In each joint of a robot arm a hardened steel pin, 6.95 mm across, slides up to block a brake wheel. This part guides it and ends its travel. It sits in an aluminium carrier, in a bore 9 mm across and 5.1 mm deep from the carrier's top face; the pin comes up through a narrower well below. The wheel turns 1.7 mm above that face and is 2 mm thick, and pushes the risen pin sideways with up to 170 N. A collar on the pin, 7.7 mm across, must stop against the part's lower end. The pin moves on a spring of under 1 N, so it must never bind. 9,000 are needed a year.

A hard pin that is knocked sideways would soon dent a bare aluminium bore, so the guide is steel: C45, turned from bar, reamed to 7 mm and parted off. Tumbling takes off the burrs that could catch the pin.

The outside is 8.96 mm, which leaves 0.02 mm a side for a bonded joint, and the wall is almost 1 mm. The lower end is a plain ring, and the pin's collar overlaps it by 0.35 mm all round.

Length is the real choice. Flush with the carrier it would be 5.1 mm, and the wheel's push would act 2.7 mm above it. At 6.1 mm it stands 1 mm proud, still 0.7 mm clear of the wheel, and the lever shrinks to 1.7 mm. The load at the sleeve's mouth then is 170 × (1 + 1.7 / 6.1) = 217 N instead of 260 N, and the longer guide also tilts the pin less.

CAD program (CadQuery, mm):

```python
"""Brake pin sleeve. z = 0 is its lower end, 5.1 mm below the carrier's top face; the wheel lies toward +z."""

import cadquery as cq

PLAY = 0.02  # a side, for the bond in the carrier's bore
PIN_D = 7
SLEEVE_D = 9
SLEEVE = 6.1

result = (
    cq.Workplane("XY")
    .circle(SLEEVE_D / 2 - PLAY)
    .extrude(SLEEVE)
    .faces("<Z")
    .edges()
    .chamfer(0.2)
    .faces(">Z")
    .workplane()
    .hole(PIN_D)
)
```
